- Cushion of a gym machine's seat, between a plywood board and a fabric cover.
- The board is flat and 323 mm long. It tapers from 230 mm wide at the rear to 180 mm at the front, with corner radii of 16 mm at the rear and 45 mm at the front. Its tee nuts lie flush.
- The cover is vinyl-coated fabric, 1 mm thick, pulled over the cushion and stapled under the board.
- Users weigh up to 150 kg and sit for a few minutes at a time, all day long.
- The pad must not feel soft or let the user rock while pulling.
- 100 a year; no moulds.

A user of 150 kg spreads 1,470 N over about 65,000 mm², or 23 kPa on average. A 30 mm layer of firm foam is enough to round off the board for a short sit. A thicker one would let the user rock. Ordinary seat foam yields 40% at about 5 kPa and would go flat on the board. The slab must therefore take at least 23 kPa at 40% compression, as dense rebonded foam can: this user then sinks in by 12 mm at most on average, and 18 mm is left.

Moulded foam would need a mould, so the cushion is routed from flat slab. It follows the board's outline exactly, taper and corner radii included, so that the cover lies straight down over both edges. Its underside is flat and is glued to the board.

The top edge is rounded to 10 mm all the way round. A square edge would show as a ridge under the tight cover and press into the thighs. The sides below the rounding stay upright for 20 mm.

The part in FreeCAD (millimetres):

```python
"""Seat foam."""

import FreeCAD as App
import Part
from FreeCAD import Vector

BOARD_T = 18
FOAM_T = 30
PAD_EDGE = 10
LENGTH, REAR, FRONT, REAR_R, FRONT_R, SHIFT = 323, 230, 180, 16, 45, 12

rear, front = SHIFT - LENGTH / 2, SHIFT + LENGTH / 2

outline = Part.makePolygon([
    Vector(rear, -REAR / 2, BOARD_T),
    Vector(front, -FRONT / 2, BOARD_T),
    Vector(front, FRONT / 2, BOARD_T),
    Vector(rear, REAR / 2, BOARD_T),
    Vector(rear, -REAR / 2, BOARD_T),
])
foam = Part.Face(outline).extrude(Vector(0, 0, FOAM_T))

# Upright corners
corners = [e for e in foam.Edges if e.BoundBox.ZLength > FOAM_T / 2]
foam = foam.makeFillet(REAR_R, [e for e in corners if e.CenterOfMass.x < SHIFT])
corners = [e for e in foam.Edges if e.BoundBox.ZLength > FOAM_T / 2]
foam = foam.makeFillet(FRONT_R, [e for e in corners if e.CenterOfMass.x > front - 0.01])

# Rim of the top face
top = max(foam.Faces, key=lambda f: f.CenterOfMass.z)
result = foam.makeFillet(PAD_EDGE, top.Edges)
Part.show(result)
```
